Concrete chips rebound from the wall onto the drives of a jetting robot's carriage. They need a roof that shrugs off the hits.

Datum: mast centreline, on top of the carriage deck; x points away from the wall. The deck is flat, 160 mm wide and 660 mm long, centred at x = -5. The drives below lie between x = -149 and 390, reach 192 mm to one side and hang down to 415 mm below the deck's top. The mast passes through: 90 mm along x by 80 mm, with a rack out to x = -62.

A clamp plate presses the roof down at x ±108, at 0 and 64 mm across. A steel hoop over it at x = 200 bolts down at ±40 mm across. The hoop then curves down each side at 135 mm radius through 75° and has one bolt per side, 110 mm below the curve. All screws run in 10 mm sleeves. Forty a year.

A stiff cover would dent and drum under the chips, so I use a flexible mat: 5 mm EPDM, which stands water and weather. It is cut flat, about 810 x 787 mm, and needs no mould. The deck, the hoop and its own weight give it its shape.

Installed, it has a 160 mm flat top, curves down on both sides at 130 mm inner radius and ends in 140 mm straight flaps. That hangs about 235 mm deep and covers the drives from above over their whole length. The lowest drive hangs about 180 mm below the flaps, and that much of it stays open to chips from the side.

Only the hoop holds that curve. Rubber this thin bends to about 40 mm radius under its own weight, so away from the hoop the sides hang steeper and can rest on the drives; there the mat still takes the hits.

The mast opening is 144 x 99 mm, which clears the rack by 10 mm. Eight holes of 9.7 mm grip the 10 mm sleeves, so the screws clamp on metal and do not crush the rubber. The lower corners are rounded, 40 mm on the wall side and 110 mm on the other.

The model, in CadQuery:

```python
"""Hood. A flat rubber mat, drawn all along in the curve that it has under the hoop."""

import math
import cadquery as cq

OPENING = (-72, 72, -54, 45)
HOOD_L, HOOD_X, HOOD_T, HOOD_FLAT, HOOD_R, HOOD_ANGLE, HOOD_FLAP = 810, -5, 5, 160, 130, 75, 140
HOOD_CORNERS = (40, 110)
HOOP_X = 200
HOOP_BOLT = 110
CLAMP_SCREWS = (108, 64)
HOOD_SLEEVE = 10

CLAMP_PATTERN = [(-CLAMP_SCREWS[0], CLAMP_SCREWS[1]), CLAMP_SCREWS, (-CLAMP_SCREWS[0], 0), (CLAMP_SCREWS[0], 0)]
HOOP_PATTERN = [(HOOP_X, -HOOD_FLAT / 4), (HOOP_X, HOOD_FLAT / 4)]


def section(r, angle, along=0):
    """The (y, z) of a point on the bend of radius r, or so far along the flap that leaves it there."""
    a = math.radians(angle)
    return (
        HOOD_FLAT / 2 + r * math.sin(a) + along * math.cos(a),
        -HOOD_R + r * math.cos(a) - along * math.sin(a),
    )


outer = HOOD_R + HOOD_T
tilt = math.radians(HOOD_ANGLE)
flap = cq.Plane(
    origin=(HOOP_X, *section(outer, HOOD_ANGLE, HOOP_BOLT)),
    xDir=(1, 0, 0),
    normal=(0, math.sin(tilt), math.cos(tilt)),
)

# One half of the mat, with its flap
hood = (
    cq.Workplane("YZ", origin=(HOOD_X, 0, 0))
    .moveTo(0, HOOD_T)
    .lineTo(HOOD_FLAT / 2, HOOD_T)
    .threePointArc(section(outer, HOOD_ANGLE / 2), section(outer, HOOD_ANGLE))
    .lineTo(*section(outer, HOOD_ANGLE, HOOD_FLAP))
    .lineTo(*section(HOOD_R, HOOD_ANGLE, HOOD_FLAP))
    .lineTo(*section(HOOD_R, HOOD_ANGLE))
    .threePointArc(section(HOOD_R, HOOD_ANGLE / 2), (HOOD_FLAT / 2, 0))
    .lineTo(0, 0)
    .close()
    .extrude(HOOD_L / 2, both=True)
)
for end, radius in zip(("<X", ">X"), HOOD_CORNERS):
    hood = hood.faces(end).edges("<Z").fillet(radius)
hood = hood.copyWorkplane(cq.Workplane(flap)).hole(HOOD_SLEEVE - 0.3, HOOD_T)

hood = hood.mirror("XZ", union=True)

# Opening and the holes in the flat
x0, x1, y0, y1 = OPENING
opening = (
    cq.Workplane("XY", origin=((x0 + x1) / 2, (y0 + y1) / 2, 0))
    .rect(x1 - x0, y1 - y0)
    .extrude(HOOD_T)
    .edges("|Z")
    .fillet(3)
)
hood = (
    hood.cut(opening)
    .copyWorkplane(cq.Workplane("XY", origin=(0, 0, HOOD_T)))
    .pushPoints(CLAMP_PATTERN + HOOP_PATTERN)
    .hole(HOOD_SLEEVE - 0.3, HOOD_T)
)

result = hood
```
